To suit masks and wafers of different thickness, a dial shifts this block 21 mm in a mask aligner, which must raise a spindle by 7 mm. It lies in an aluminium way 28 mm wide whose floor rises 1:3 to the rear; from the point where the spindle's axis meets that floor, the spindle's ball end of 5 mm radius rests 12 mm up, and the dial's ball, 7.92 mm across on a 5 mm stem from the front, sits 18 mm in front and 5 mm up, and travels 18 mm to the front and 3 mm to the rear. The way also lifts 8 mm while the dial's ball keeps its height, the spindle wanders ±5 mm both ways and presses with 122 N at worst, an opening overhead ends 36 mm behind the axis, and 60 are needed a year. A groove in the way's floor, 9 mm wide and sunk to 7.5 mm below that same point, runs from the front to 8 mm before the axis and clears the dial's ball.

Slope and travel give the lift: 21/3 = 7 mm. The block is 51 mm long, 20 mm thick in front and 3 mm behind, and 27.92 mm wide, which leaves 0.08 mm of play in the way.

The dial's ball must push and pull, yet let the block rise. It sits in an upright 8 mm bore, open to the front through a 5.5 mm slot that passes the stem but not the ball. Lift and slope shift the ball by 8 + 7 = 15 mm along this keyhole, which is 18 mm high there. The ball's middle stays inside; the ball itself stands out by up to 3 mm on top and 2 mm below, where the groove in the way's floor clears it.

Behind the bore 41 mm of flat top remain. The spindle uses 21 + 2 × 5 = 31 mm of it.

Its ball end touches at a point, with about (6 × 122 × 110,000²/(π³ × 5²))^(1/3) = 2,250 MPa. Soft steel would dent, so I chose stainless 420, milled soft, hardened, then ground on top, underside and both flanks.

CAD program (build123d, mm):

```python
"""Wedge. The spindle's axis is z and meets the way's floor at z = 39; y points to the rear."""

from build123d import *

X, Y, Z = Vector(1, 0, 0), Vector(0, 1, 0), Vector(0, 0, 1)
CUT = Mode.SUBTRACT
WEDGE_W, WEDGE_Y, WEDGE_TOP, WEDGE_SLOPE = 28, (-24, 27), 51, 1 / 3
INCLINE_Z = 39
BALL_Y = -18
BALL_D = 8
PLAY = 0.04


def both(half):
    return (-half, half)


def aim(at, way, across=None):
    """A place whose z points along way."""
    return Location(Plane(at, (Y if abs(way.X) > 0.9 else X) if across is None else across, way))


def outline(points):
    """A sketch through points (u, v); a third number rounds that corner."""
    with BuildSketch() as sketch:
        with BuildLine():
            Polyline(*[p[:2] for p in points], close=True)
        make_face()
        for u, v, radius in (p for p in points if len(p) > 2 and p[2]):
            fillet(sketch.vertices().sort_by_distance((u, v, 0))[0], radius)
    return sketch.sketch


def prism(axis, points, span, mode=Mode.ADD, on=Location()):
    """Extrudes an outline over a span of X (points are y, z), Y (x, z) or Z (x, y)."""
    plane = Plane.YZ.offset(span[0]) if axis == X else Plane.XZ.offset(-span[1]) if axis == Y else Plane.XY.offset(span[0])
    plane = Plane(on * plane.location)
    extrude(plane * outline(points), span[1] - span[0], dir=plane.z_dir, mode=mode)


def block(xs, ys, zs, mode=Mode.ADD, r=0, axis=Z, on=Location()):
    """A block between three spans; r rounds its edges along axis."""
    us, vs, span = (ys, zs, xs) if axis == X else (xs, zs, ys) if axis == Y else (xs, ys, zs)
    prism(axis, [(us[0], vs[0], r), (us[1], vs[0], r), (us[1], vs[1], r), (us[0], vs[1], r)], sorted(span), mode, on)


def rod(d, places, way, length, mode=Mode.ADD):
    """Cylinders that start at each place and run along way."""
    with Locations(*[aim(at, way) for at in places]):
        Cylinder(d / 2, length, align=(Align.CENTER, Align.CENTER, Align.MIN), mode=mode)


def disc(d, zs, mode=Mode.ADD, at=(0, 0)):
    rod(d, [(*at, zs[0])], Z, zs[1] - zs[0], mode)


def incline_z(y):
    return INCLINE_Z + y * WEDGE_SLOPE


with BuildPart() as wedge:
    prism(X, [*[(y, incline_z(y)) for y in WEDGE_Y], *[(y, WEDGE_TOP) for y in WEDGE_Y[::-1]]], both(WEDGE_W / 2 - PLAY))
    disc(BALL_D, (0, WEDGE_TOP), CUT, (0, BALL_Y))  # the dial's ball pushes and pulls in this keyhole
    block(both(2.75), (WEDGE_Y[0], BALL_Y), (0, WEDGE_TOP), CUT)

result = wedge.part
```
